A car-charging connector has a handle in two halves; this is the right one. Millimetres from its flange's front centre: x forward, y left, z up.

- Left half: outer lip, 1.25 thick, ends at y=0; the rest at y=2.
- Head: flange's back at x=−4.2, on a gasket 2 thick; its stops meet this half at x=−5.7, at y=−24.4, z=10.5 and y=−17.5, z=−20; ST2.9×13 screws at y=−22.5, z=18 and y=−9, z=−27.5.
- Latch, 14 wide, in a wet channel: pivot 3×28 across x=−42, z=24, dropped in from above; spring 8 across at x=−90, z=16; potted board 36×13.5 at x=−60, z=16, its two leads down through the floor at x=−72, 4 apart. The latch rests on z=21.5 at x=−10 and, when pressed, on z=16 at x=−110.
- Top cover: edge at z=27 to x=−72, then down to z=−15 at x=−200.
- Cable, 13.5 across: leaves at (−206, 0, −43), 30° downward. A saddle 18 inside clamps it from the left, screws ST2.9×13, 25 apart. Tail cover's screw: 18.5 to the right of the cable's axis.
- Dust cap: its tether, 1.2 across, is tied to an eye at x=−34, z=−34.
- Pull: 200 N on cable, 100 N on this pivot end.
- Wiring IP65; 1.5 m drops; −30 to +50 °C; 20,000 a year.

Because the cable leaves at 30°, a closed handle would need a slanting core. A half that is open at the middle plane leaves its mould sideways. Slides core the holes in its ends: two for screws at the front, and the cable's and one screw's at the tail. I mould it in flame-retardant PC-ABS, which survives drops and bonds well, with 2.6 mm walls.

At the joint the inner half of the wall stands 2 mm proud and slides inside the left half's lip, with 0.1 mm for adhesive. A partition separates the wet channel from the wiring. It is 2 mm thick as far back as x=−184 and thins to 1.5 mm at x=−196. With its underside 0.8 mm higher, only 0.8 mm would be left there, too little for a wall that is bonded edge to edge and must keep water out after drops. It clears the saddle by 1.6 mm. The left half's partition has to match, or the edges would still bond over only 0.8 mm. I ask its designer to lower the underside by 0.8 mm from x=−164 to x=−199.5, running out to nothing at x=−133.5 and x=−213.

The pivot lies in a slot that is open at the top. Its boss starts 7.3 mm from the middle and bears 6.7 mm of pin: 100/(6.7 × 3) = 5 MPa. The boss is thicker in front of the pin, where the pull lands.

The cable's cradle stands wholly in this half, so the cable can be clamped before the handle is closed. Gussets about 32 mm long brace its bosses along the pull. The hole for the tail cover's screw is blind, so water can't follow the screw in.

CAD program (CadQuery, mm):

```python
"""Right handle."""

from math import copysign, cos, radians, sin, sqrt, tan
import cadquery as cq

DRAFT = 1
CABLE_D = 13.5
GRIP_D = 12.2
BITE_PITCH = 3.2
PILOT_D = 2.3
BOSS_D = 6
HEAD_PILOT = 11.2
SADDLE_W = 9
SADDLE_SCREWS, RIBS = [(-12.5, 0), (12.5, 0)], [(0, -BITE_PITCH), (0, BITE_PITCH)]
STATIONS = [  # point on the back, point on the belly, half width
    ((-5.7, 34), (-5.7, -32.5), 32), ((-28, 34), (-28, -32), 31), ((-52, 33.8), (-50, -31), 29), ((-74, 33), (-70, -27), 26),
    ((-94, 31), (-87, -20.5), 22.5), ((-112, 28.3), (-103, -12.5), 19.3), ((-130, 24), (-117, -10.5), 17.3),
    ((-148, 17.5), (-131, -17), 17), ((-171, 6.5), (-151, -31), 19.5), ((-196, -7.5), (-172, -48), 22.8)]
DECK = [(0, 27), (-72, 27), (-121, 21.5), (-160, 6.3), (-200, -15.3), (-212, -12)]  # a line, then arcs
CREASE = [(-122, 8, -0.3), (-100, 3, 0.6), (-84, -4.5, 0.8), (-70, -13, 0.5), (-56, -18, -0.3)]  # x, z, depth
SKIN = 2.6
FRONT = STATIONS[0][0][0]
TAIL = cq.Location((-206, 0, -43), (0, 1, 0), -120)  # z runs out along the cable
TAIL_R = 25
TAIL_PILOT = 9.5
TAIL_SCREWS = [(0, -18.5), (0, 18.5)]
BULKHEAD_T = 2.5
CRADLE_Z = -18
CRADLE = cq.Location((0, 0, CRADLE_Z), (1, 0, 0), -90)
CHANNEL_Z = 16
CHANNEL_END = -190
SILL_Z = 21.5
LAP = 2
PARTITION = [(0, SILL_Z), (-22, SILL_Z), (-38, CHANNEL_Z), (-134, CHANNEL_Z), (-163, 3.3), (-184, -8), (-196, -15), (-202, -12), (-213, -17), (-213, -19.6),
             (-199.5, -18.6), (-164, 0.5), (-133.5, CHANNEL_Z - 2), (-37.5, CHANNEL_Z - 2), (-21.5, SILL_Z - 2), (0, SILL_Z - 2)]  # shuts the latch off from the wiring
CHANNEL_MOUTH = [(0, 16.3), (-18, 16.3), (-60, 13.8), (-92, 10), (-138, 7.8), (-162, 8.2)]  # x, half width: leaves the wall's edge a land
PIVOT_X = -42
PIVOT_Z = 24
PIVOT_D = 3
PIVOT_L = 28
LATCH_W = 14
SPRING_X = -90
SPRING_D = 8
LEADS_X = -72
LEAD_PITCH = 4
EYE = (-34, -34)
HEAD_SCREWS = [(22.5, 18), (-22.5, 18), (9, -27.5), (-9, -27.5)]
HEAD_STOPS = [(s * x, y) for x, y in ((24.4, 10.5), (17.5, -20)) for s in (1, -1)]  # limit the gasket's squeeze to a quarter
CENTRE = [(0, 0)]


def point(frame, *xyz):
    return (frame * cq.Location(xyz)).toTuple()[0]


def tilt(angle):
    """A turn about X."""
    return cq.Location((0, 0, 0), (1, 0, 0), angle)


def rounds(places, d, z0, z1, taper=0, frame=cq.Location()):
    """Posts or holes, d across at z0, that narrow toward z1."""
    length = abs(z1 - z0)
    start, way = cq.Vector(0, 0, z0), cq.Vector(0, 0, z1 - z0)
    if taper:
        post = cq.Solid.makeCone(d / 2, d / 2 - length * tan(radians(taper)), length, start, way)
    else:
        post = cq.Solid.makeCylinder(d / 2, length, start, way)
    return cq.Workplane(obj=cq.Compound.makeCompound([post.moved(frame * cq.Location((x, y, 0))) for x, y in places]))


def pilots(places, z0, z1, d=PILOT_D, frame=cq.Location()):
    """Holes for tapping screws."""
    return rounds(places, d + 0.1, z0, z1, 0.6, frame)


def pads(places, w, h, z0, z1, taper=0):
    """The same, rectangular."""
    return cq.Workplane("XY", origin=(0, 0, z0)).pushPoints(places).rect(w, h).extrude(z1 - z0, taper=taper)


def splayed(start, w, h, length, angle):
    """A rectangular rib that widens away from its workplane."""
    grow = 2 * length * tan(radians(angle))
    return start.rect(w, h).workplane(offset=length).rect(w + grow, h + grow).loft()


def beyond(frame):
    """All that lies past the tail, above the frame's XY plane."""
    return cq.Workplane(cq.Plane(frame)).box(100, 100, 30, centered=(True, True, False))


def cradle(height, deep, gusset):
    """Two bosses and two ribs under a cable that runs along Y."""
    return (
        rounds(SADDLE_SCREWS, BOSS_D, 0, -height, -0.6)
        .union(pads(RIBS, 2 * SADDLE_SCREWS[1][0], 1.9, -height, 0, 0.6))
        .union(pads(SADDLE_SCREWS, 1.8, gusset, -height, -1, 0.6))  # gussets against the cable's pull
        .cut(cq.Workplane("XZ").circle(GRIP_D / 2).extrude(SADDLE_W / 2, both=True))
        .cut(pilots(SADDLE_SCREWS, 0, -deep))
    )


def oval(station, inset):
    (x0, z0), (x1, z1), half = station
    across = cq.Vector(x0 - x1, 0, z0 - z1)
    plane = cq.Plane(((x0 + x1) / 2, 0, (z0 + z1) / 2), across * -1, (across.z, 0, -across.x))
    points = [((across.Length / 2 - inset) * cos(radians(a)), (half - inset) * sin(radians(a))) for a in range(170, 530, 20)]
    return cq.Workplane(plane).spline(points, periodic=True, parameters=list(range(19)), makeWire=True).val()


def tail_station(r, z):
    back, belly = point(TAIL, r, 0, z), point(TAIL, -r, 0, z)
    return (back[0], back[2]), (belly[0], belly[2]), r


def grip(inset=0):
    """The outer form that handle and spine cover share."""
    return cq.Workplane(obj=cq.Solid.makeLoft([oval(station, inset) for station in STATIONS + [tail_station(TAIL_R, 0)]]))


def over_deck():
    """All that lies over the seam between handle and spine cover."""
    seam = cq.Workplane("XZ").moveTo(*DECK[0]).lineTo(*DECK[1])
    for end in DECK[2:]:
        seam = seam.tangentArcPoint(end, relative=False)
    return seam.lineTo(DECK[-1][0] - 5, 60).lineTo(0, 60).close().extrude(45, both=True)


def partition_outline(depth):
    """The partition's section at a depth into the right half, where draft has thickened it."""
    grow = depth * tan(radians(0.6))
    path = cq.Workplane("XZ", origin=(0, -depth, 0))
    for before, here, after in zip(PARTITION[-1:] + PARTITION, PARTITION, PARTITION[1:] + PARTITION[:1]):
        corner = cq.Vector(*here)
        u, v = (corner - cq.Vector(*before)).normalized(), (cq.Vector(*after) - corner).normalized()
        cosine, sine = u.dot(v), u.cross(v).z
        corner = corner + (u + v).cross(cq.Vector(0, 0, 1)) * (grow / (1 + cosine))
        if CHANNEL_END < here[0] < FRONT:  # rounded
            radius = 6 + copysign(grow, sine)
            reach = radius * abs(sine) / (1 + cosine)
            start, end = corner - u * reach, corner + v * reach
            middle = corner + (v - u).normalized() * (radius * (sqrt(2 / (1 + cosine)) - 1))
            path = path.lineTo(start.x, start.y).threePointArc((middle.x, middle.y), (end.x, end.y))
        elif here == PARTITION[0]:
            path = path.moveTo(corner.x, corner.y)
        else:
            path = path.lineTo(corner.x, corner.y)
    return path.close().val()


def handle_rooms():
    """The latch's channel and the wiring's room, rounded where partition and bulkhead meet the right wall"""
    partition = cq.Workplane(obj=cq.Solid.makeLoft([partition_outline(0), partition_outline(35)])).mirror("XZ", union=True)
    rooms = (
        grip(SKIN)
        .cut(beyond(TAIL * cq.Location((0, 0, -BULKHEAD_T)) * tilt(0.6)))  # the bulkhead
        .cut(partition)
    )
    rounded = []
    for room, radius in zip(sorted(rooms.solids().vals(), key=lambda s: s.Volume()), (SKIN / 4, SKIN / 2)):  # less in the channel's acute corner, which would fill to a lump
        wall = max(room.Faces(), key=lambda f: f.Area())
        edges = [edge for edge in wall.Edges() if edge.positionAt(0.5).y < 0 and edge.positionAt(0.5).x < FRONT - 1]
        rounded.append(room.fillet(radius, edges))
    mouth = (  # the channel's mouth, cut back to a blunt edge
        cq.Workplane("XY")
        .polyline([(x, -half) for x, half in CHANNEL_MOUTH] + [(CHANNEL_MOUTH[-1][0], 0), (0, 0)])
        .close()
        .extrude(DECK[0][1] + 1)
        .intersect(over_deck().translate((0, 0, -1)))
    )
    return cq.Workplane(obj=cq.Compound.makeCompound(rounded)).union(mouth)


def handle_ribs():
    """What stands inside the left half, drawn on through its wall"""
    ribs = cq.Workplane("XY")
    for s in (-1, 1):  # two ribs seat the spring and dam the potting
        seat = cq.Workplane("ZX", origin=(SPRING_X + s * (SPRING_D + 2.1) / 2, 0, CHANNEL_Z + 1))
        ribs = ribs.union(splayed(seat, 4, 1.5, 35, 0.6))
    for places, w, long in ((HEAD_SCREWS, BOSS_D, HEAD_PILOT + 1.3), (HEAD_STOPS, 3.6, 6)):
        for y, z in places[::2]:
            ribs = ribs.union(splayed(cq.Workplane("ZX", origin=(FRONT, y - w / 2, z)), w - 0.2, 2 * long, 15, DRAFT))
    boss = TAIL * cq.Location((0, TAIL_SCREWS[1][1] - BOSS_D / 2, -6)) * tilt(-90)  # the tail screw's boss
    ribs = ribs.union(splayed(cq.Workplane(cq.Plane(boss)), BOSS_D - 0.2, 12, TAIL_R, 0.6))
    bearing = cq.Workplane("ZX", origin=(PIVOT_X + 0.7, LATCH_W / 2 + 0.3, PIVOT_Z + 0.5))  # bears the pivot, thicker toward the pull
    return ribs.union(splayed(bearing, 8, 8, 23, 0.6))


def handle():
    """The handle as the right half needs it; the left half is cut from its mirror image."""
    form = grip()
    eye = cq.Workplane("XZ", origin=(EYE[0], 1.6, EYE[1])).circle(6.6 / 2).circle(2.4 / 2).extrude(3.2)  # eye for the tether

    cheek = max(form.faces().vals(), key=lambda f: f.Area())
    crease = []
    for x, z, depth in CREASE:  # in the cheek
        inside = cq.Edge.makeLine(cq.Vector(x, -50, z), cq.Vector(x, 0, z)).intersect(form.val())
        spot = min(inside.Vertices(), key=lambda v: v.Center().y).Center()
        centre = spot + cheek.normalAt(spot) * (5 - depth)
        crease.append(cq.Workplane(cq.Plane(centre, (0, -1, 0), (1, 0, -0.45))).circle(5).val())

    body = form.union(eye).cut(cq.Workplane(obj=cq.Solid.makeLoft(crease)))
    for s in (-1, 1):  # draft on the tail's face
        body = body.cut(beyond(TAIL * tilt(-0.6 * s)))

    across = cq.Plane.named("ZX").location
    return (
        body.cut(handle_rooms().cut(handle_ribs().mirror("XZ", union=True)))
        .cut(over_deck())
        .cut(pads([(LEADS_X, 0)], 6, LEAD_PITCH + 5, CHANNEL_Z + 1, CHANNEL_Z - 3))
        .cut(rounds([(PIVOT_Z, PIVOT_X)], PIVOT_D + 0.15, -PIVOT_L / 2 - 0.3, PIVOT_L / 2 + 0.3, frame=across))
        .cut(rounds([(PIVOT_Z, PIVOT_X)], PIVOT_D - 0.6, -18.5, 18.5, frame=across))  # cores out the pivot's bosses
        .cut(pads([(PIVOT_X, 0)], PIVOT_D + 0.15, PIVOT_L + 0.6, PIVOT_Z, DECK[0][1] + 1))  # the pivot drops in from above
        .cut(rounds(CENTRE, CABLE_D + 0.5, 0, -BULKHEAD_T - 1, frame=TAIL))
        .cut(rounds(TAIL_SCREWS, PILOT_D, 0, -TAIL_PILOT, frame=TAIL))  # blind, so that no water follows the screws in
        .cut(rounds(TAIL_SCREWS, PILOT_D, -TAIL_PILOT, -TAIL_PILOT - 0.65, 59, TAIL))
        .cut(pilots(HEAD_SCREWS, FRONT, FRONT - HEAD_PILOT, frame=cq.Plane.named("YZ").location))
    )


left_side = (
    cq.Workplane("XY")
    .box(500, LAP, 200, centered=(True, False, True))
    .cut(grip(SKIN / 2 + 0.05))
    .union(cq.Workplane("XY", origin=(0, LAP, 0)).box(500, 50, 200, centered=(True, False, True)))
)
cable_cradle = cq.Workplane(obj=cradle(TAIL_R, 12, 33).val().moved(TAIL * CRADLE)).intersect(grip(SKIN / 2))

result = handle().cut(left_side).union(cable_cradle)
```
